Shear web of a detachable, tapered wing panel. x runs along the span from the aircraft's centre, z from the chord plane.

- Runs from x = 362.5 to 1,228.
- Carbon caps lie along both edges. Their inner faces are at z = +29.0 and −11.7 at the inner end, +20.3 and −7.1 at the outer, straight between.
- Seven ribs, 3 mm thick, start at x = 362.5, 430, 570, 765, 855, 1,040 and 1,225. They come down from above; each has a 3.1 mm slot for this part from its lower edge up to z = 8.
- A joiner tube behind the web loads it through collars near x = 368 and 567.
- Shear in a 3.8 g pull-up: about 240 N at x = 430, 100 N at x = 765, falling to the tip.
- Every gram counts. 300 a year.

The caps carry the bending, so this part only has to keep them apart and carry shear. Birch plywood, 3 mm thick, fits the ribs' slots, and a laser cuts the long taper and all slots in one setting, so the web also spaces the ribs.

The height falls from about 41 to 27 mm, as the caps dictate. Each rib gets a 3.1 mm slot from z = 8 up to the top edge. At x = 430 that leaves about 19 mm of web, or 58 mm², and 240 N gives a peak shear of about 6 MPa before the glued rib and the skins help.

Outboard of x = 765 the shear is under 100 N, so I lighten the web with twelve 16 mm holes on z = 8: two, five and five in the last three bays. At the first hole 54 mm² remains, at under 3 MPa. Inboard it stays solid, where the joiner's load enters.

The model, in build123d:

```python
"""Outer spar, drawn lying down: its y is the height that the brief calls z, and its z runs through the plywood."""

import functools
import math
from bisect import bisect
from build123d import *

PLY = 3
SKIN = 1
BOND, BEAD = 0.2, 0.4  # glue line under a skin; room for a bead of thickened glue
SEAM = 0.09  # each half shell ends so far from its parting
PLAY = 0.1  # in a glued slot or hole
GAP = 0.5  # half the gap between parts that come off
HALF_SPAN, JOINT_X, CHORD = 1300, 362, 312
WING_THICK, WING_CAMBER = 0.15, 0.03  # NACA 3415
EDGE_HALF = 1.2  # half the trailing edge's thickness
TIP_ROWS = (  # x, leading edge, trailing edge
    (1236, 16.5, 241), (1248, 16.8, 239.5), (1257, 17.2, 233.5), (1264, 18, 222), (1275, 20.5, 197),
    (1285, 27, 166), (1293, 38, 136), (1298, 55, 112), (HALF_SPAN, 72, 96))
TIP_X = TIP_ROWS[0][0]
SPAR_Y = 90
CAP_W, CAP_T = 8, 2  # carbon spar caps
RIB_LANDS = {1: [(k, 0.19) for k in range(3, 7)], -1: [(1, 0.3), *((k, 0.18) for k in range(2, 6)), (6, 0.26)]}  # point of the section and its glue line, above and below
RIB_RIM = 6  # wood left round a lightening hole
OUTER_START = JOINT_X + GAP
OUTER_RIBS = (OUTER_START, 430, 570, 765, 855, 1040, 1225)
OUTER_END = OUTER_RIBS[-1] + PLY
SPAR_SPLIT = 8


@functools.cache
def row_slopes(rows):
    rates = [[(v - u) / (b[0] - a[0]) for u, v in zip(a[1:], b[1:])] for a, b in zip(rows, rows[1:])]
    return [rates[0], *([2 * p * q / (p + q) if p * q > 0 else 0 for p, q in zip(a, b)] for a, b in zip(rates, rates[1:])), rates[-1]]


@functools.cache
def blend(rows, x):
    """The rows' values at x, on curves that pass through them and never overshoot; straight on beyond the ends."""
    slopes = row_slopes(rows)
    if not rows[0][0] < x < rows[-1][0]:
        k = 0 if x <= rows[0][0] else -1
        return [v + s * (x - rows[k][0]) for v, s in zip(rows[k][1:], slopes[k])]
    k = bisect([r[0] for r in rows], x) - 1
    step = rows[k + 1][0] - rows[k][0]
    t = (x - rows[k][0]) / step
    return [(1 + 2 * t) * (1 - t) ** 2 * a + t * (1 - t) ** 2 * step * p + t * t * (3 - 2 * t) * b + t * t * (t - 1) * step * q
            for a, b, p, q in zip(rows[k][1:], rows[k + 1][1:], slopes[k], slopes[k + 1])]


def within(curve, x, inset):
    """The height at x of the line that runs inset under a curve."""
    return min(curve(x + inset * math.sin(t)) - inset * math.cos(t) for t in (math.radians(k) for k in range(-90, 91, 3))) if inset else curve(x)


def closed_spline(points, corners):
    """A smooth line through the points, closed by straight lines through the corners."""
    ends = [points[-1], *corners, points[0]]
    return Wire([Edge.make_spline(points, parameters=list(range(len(points)))), *(Edge.make_line(a, b) for a, b in zip(ends, ends[1:]))])


def frame(origin, z, x=None):
    return Plane(origin, x_dir=x, z_dir=z).location


def patch(x0, x1, y0, y1, radius=0, mode=Mode.SUBTRACT):
    """A rectangle by its edges, in the sketch at hand."""
    with Locations(((x0 + x1) / 2, (y0 + y1) / 2)):
        if radius:
            RectangleRounded(abs(x1 - x0), abs(y1 - y0), radius, mode=mode)
        else:
            Rectangle(abs(x1 - x0), abs(y1 - y0), mode=mode)


def circles(centres, d, mode=Mode.SUBTRACT):
    with Locations(*centres):
        Circle(d / 2, mode=mode)


def lobe(p, r, q, s):
    """Two circles and their common tangents, as a face."""
    p, q = Vector(*p), Vector(*q)
    along, turn = (q - p).normalized(), math.degrees(math.acos((r - s) / (q - p).length))
    left, right = along.rotate(Axis.Z, turn), along.rotate(Axis.Z, -turn)
    return Face(Wire([Edge.make_three_point_arc(p + left * r, p - along * r, p + right * r), Edge.make_line(p + right * r, q + right * s),
                      Edge.make_three_point_arc(q + right * s, q + along * s, q + left * s), Edge.make_line(q + left * s, p + left * r)]))


def outboard(x):
    """From 0 at the panel joint to 1 at the last rib."""
    return max(x - JOINT_X, 0) / (OUTER_END - JOINT_X)


class Foil:
    """A wing of four-digit NACA sections between the edges that plan(x) gives."""

    BALL = [(math.sin(t) * math.cos(a), math.sin(t) * math.sin(a), math.cos(t))
            for t in (math.radians(k) for k in range(0, 91, 3)) for a in (k * math.pi / 6 for k in range(12))]

    def __init__(self, plan, thick, camber):
        self.plan, self.thick, self.camber = functools.cache(plan), thick, camber

    def edges(self, x, inset=0):
        return -within(lambda s: -self.plan(s)[0], x, inset), within(lambda s: self.plan(s)[1], x, inset)

    def height(self, x, y, side):
        front, back = self.plan(x)
        u = min(max((y - front) / (back - front), 0), 1)
        half = 5 * self.thick * (0.2969 * math.sqrt(u) - 0.126 * u - 0.3516 * u**2 + 0.2843 * u**3 - 0.1036 * u**4)
        mean = self.camber * (1 - ((u - 0.4) / (0.4 if u < 0.4 else 0.6)) ** 2)
        return (back - front) * (half + side * mean) + EDGE_HALF * u

    def z(self, x, y, side, inset=0):
        """The top (side 1) or the underside (-1), or the face that lies inset within it."""
        if not inset:
            return side * self.height(x, y, side)
        return side * min(self.height(x + inset * a, y + inset * b, side) - inset * c for a, b, c in self.BALL)

    def line(self, x, side, inset=0, end=None, count=16):
        """(y, z) from the leading edge aft, closest where it curves most."""
        front, back = self.edges(x, inset)
        ys = [front + ((end or back) - front) * (k / count) ** 2 for k in range(count + 1)]
        return [(front, 0), *((y, side * max(side * self.z(x, y, side, inset), 2 * SEAM)) for y in ys[1:])]

    def half(self, xs, side, inset=0, thinning=0):
        """What lies on one side of the chord plane, and a little past it; outboard and aft, the inset may lose thinning."""
        wires = []
        for x in xs:
            points = [Vector(x, y, z + side * thinning * outboard(x) * (y / CHORD) ** 2) for y, z in self.line(x, side, inset)]
            wires.append(closed_spline(points, [Vector(x, p.Y, -side * (2 + inset)) for p in (points[-1], points[0])]))
        return Solid.make_loft(wires, ruled=len(xs) == 2)

    def outline(self, x, end, inset=0):
        """The section as a face in (y, z), cut square at end."""
        points = [*self.line(x, -1, inset, end)[:0:-1], *self.line(x, 1, inset, end)]
        return Face(closed_spline([Vector(*p) for p in points], []))

    def rib(self, x, end):
        """A wing rib's section: it bears on the skins just behind the nose, and leaves room for a bead of glue elsewhere."""
        halves = [self.line(x, side, SKIN + BEAD, end) for side in (-1, 1)]
        for half, side in zip(halves, (-1, 1)):
            for k, glue_line in RIB_LANDS[side]:
                half[k] = self.line(x, side, SKIN + glue_line, end)[k]
        return Face(closed_spline([Vector(*p) for p in (*halves[0][:0:-1], *halves[1])], []))

    def lightening(self, x, *ys, rim=None):
        """A rib's hole between two centres, as large as its rim allows."""
        spans = [(y, self.z(x, y, -1) + LINER, self.z(x, y, 1) - LINER) for y in ys]
        return lobe(*(v for y, low, high in spans for v in ((y, (low + high) / 2), (high - low) / 2 - (rim or min(RIB_RIM, (high - low) / 4)))))

    def along_chord(self, x, share):
        front, back = self.plan(x)
        return front + share * (back - front)

    def tangent(self, x, y, side):
        """A frame on the skin: x along the span, z outward."""
        return frame((x, y, self.z(x, y, side)), (0, side * (self.z(x, y - 1, side) - self.z(x, y + 1, side)), 2 * side), (1, 0, 0))


def wing_plan(x):
    out = (x - JOINT_X) / (TIP_X - JOINT_X)
    return (out * TIP_ROWS[0][1], CHORD + out * (TIP_ROWS[0][2] - CHORD)) if out <= 1 else blend(TIP_ROWS, min(x, HALF_SPAN))


WING_FOIL = Foil(wing_plan, WING_THICK, WING_CAMBER)
LINER = SKIN + BOND


def cap_z(x, side):
    """The outer face of a spar cap, which is straight from the panel joint to the last rib; its glue line opens to a bead there."""
    ends = ((JOINT_X, LINER), (OUTER_END, SKIN + BEAD))
    root, tip = (side * min(side * WING_FOIL.z(at, SPAR_Y + (PLY + w) / 2, side, inset) for w in (-CAP_W, CAP_W)) for at, inset in ends)
    return root + (tip - root) * outboard(x)


def halving_slots(xs, split, thickness=PLY):
    for x in xs:
        patch(x - PLAY / 2, x + thickness + PLAY / 2, split, 50)


with BuildPart() as web:
    with BuildSketch():
        Polygon(*((x, cap_z(x, side) - side * CAP_T) for x, side in ((OUTER_START, -1), (OUTER_END, -1), (OUTER_END, 1), (OUTER_START, 1))), align=None)
        halving_slots(OUTER_RIBS, SPAR_SPLIT)
        for start, end, count in zip(OUTER_RIBS[3:], OUTER_RIBS[4:], (2, 5, 5)):  # lightened where the shear is small
            circles([(start + (end + PLY - start) * (k + 0.5) / count, SPAR_SPLIT) for k in range(count)], 16)
    extrude(amount=PLY)

result = web.part
```
